This arm carries one drive wheel of a driverless carrier, the right one seen from the front, and lets it follow the floor, 3° up and down. Datum: axle axis and the arm's inner face; x rearward, y up, z outward. The axle runs 75 mm above the floor.

- Pivot pin, outer side, at x −210, y −25: 16 mm spigot, 2.5 mm long, 32 mm collar, M8 thread in its end.
- Gearbox, inner side: 56 mm pilot, 4.6 mm long. Bearing housing, outer side: 56 mm pilot, 5 mm long. Four M5 screws on a 70 mm circle at 45° clamp both.
- The motor lies forward along the inner side, 2 mm away.
- Spring seat, 8 mm thick, on the outer side at x 120, y 0.
- Loads on a bump: 890 N up at z 77; 510 N down from the spring at z 30.
- Nothing below 30 mm from the floor.
- 60 a year.

All interfaces lie on two parallel faces, so a flat plate does the job. It is S235, laser cut, with the fitted seats machined. It is 10 mm thick because the two pilots enter one through bore from both sides and need 4.6 + 5 = 9.6 mm.

The wheel stands well outside the plate, so the arm is mainly twisted: 890 × 0.072 − 510 × 0.025 = 51 N·m about its length. At the pivot end, 40 mm wide, that gives about 45 MPa.

The outline follows the loads. A 42 mm radius surrounds the axle bore and screw circle, a 20 mm radius the pivot and a 16 mm radius the spring end, with straight tangents between. The pivot eye ends exactly 30 mm above the floor.

The pin's spigot sits in a recess 3 mm deep, which locates it. Its M8 screw comes from the inner side and is countersunk, flush with the face where the motor lies.

The model, in build123d:

```python
"""Swing arm. x runs along the vehicle, y up and z outward; the origin is on the axle."""

import math
from build123d import *

WHEEL_R = 75
ARM_T = 10
PILOT_D = 56
BOLT_CIRCLE = 70
HOUSING_FLANGE = 84
PIVOT_Y = -210
PIVOT_Z = 50
PIVOT_SPIGOT = (16, 2.5)
PIVOT_DROP, PIVOT_EYE = WHEEL_R - PIVOT_Z, 20
SPRING_Y = 120
CLEARANCE = {3: 3.4, 4: 4.5, 5: 5.5, 6: 6.6, 8: 9}
X, Y, Z = Vector(1, 0, 0), Vector(0, 1, 0), Vector(0, 0, 1)
DOWN = (Align.CENTER, Align.CENTER, Align.MAX)
CUT = Mode.SUBTRACT


def seat(point, normal, x_dir=None):
    """A place whose z points along normal."""
    normal = Vector(normal)
    return Location(Plane(origin=Vector(point), z_dir=normal, x_dir=x_dir or (Y if abs(normal.X) > 0.9 else X)))


def grid(pitch, centre=(0, 0)):
    return [(centre[0] + i * pitch[0] / 2, centre[1] + j * pitch[1] / 2) for i in (-1, 1) for j in (-1, 1)]


def circle4(d):
    return grid((d / math.sqrt(2),) * 2)


def at_z(points, z):
    return [(*p, z) for p in points]


def holes(points, normal, d, depth):
    """Holes that enter at points, in a face with that outward normal."""
    with Locations(*[seat(p, normal) for p in points]):
        Cylinder(d / 2, depth, align=DOWN, mode=CUT)


def countersinks(points, normal, d, depth, sunk=0):
    """Seats for ISO 10642 heads."""
    holes(points, normal, CLEARANCE[d], depth)
    with Locations(*[seat(p, normal) for p in points]):
        Cone(0, 1.12 * d + sunk, 1.12 * d + sunk, align=DOWN, mode=CUT)


def wrapped(x0, r0, x1, r1):
    """Two circles on the x axis and what lies between their tangents."""
    c = (r0 - r1) / (x1 - x0)
    s = math.sqrt(1 - c * c)
    a, b = (x0 + r0 * c, r0 * s), (x1 + r1 * c, r1 * s)
    with BuildSketch() as shape:
        with BuildLine():
            ThreePointArc(a, (x0 - r0, 0), (a[0], -a[1]))
            Line((a[0], -a[1]), (b[0], -b[1]))
            ThreePointArc((b[0], -b[1]), (x1 + r1, 0), b)
            Line(b, a)
        make_face()
    return shape.sketch


pivot = Vector(PIVOT_Y, -PIVOT_DROP)
with BuildPart() as arm:
    extrude(wrapped(-pivot.length, PIVOT_EYE, 0, HOUSING_FLANGE / 2).rotate(Axis.Z, (-pivot).get_angle(X)), amount=ARM_T)
    extrude(wrapped(0, HOUSING_FLANGE / 2, SPRING_Y + 8, 16), amount=ARM_T)
    holes([(0, 0, ARM_T)], Z, PILOT_D, ARM_T)
    holes(at_z(circle4(BOLT_CIRCLE), ARM_T), Z, CLEARANCE[5], ARM_T)
    holes([pivot + Z * ARM_T], Z, PIVOT_SPIGOT[0], PIVOT_SPIGOT[1] + 0.5)
    countersinks([pivot], -Z, 8, ARM_T)

result = arm.part
```
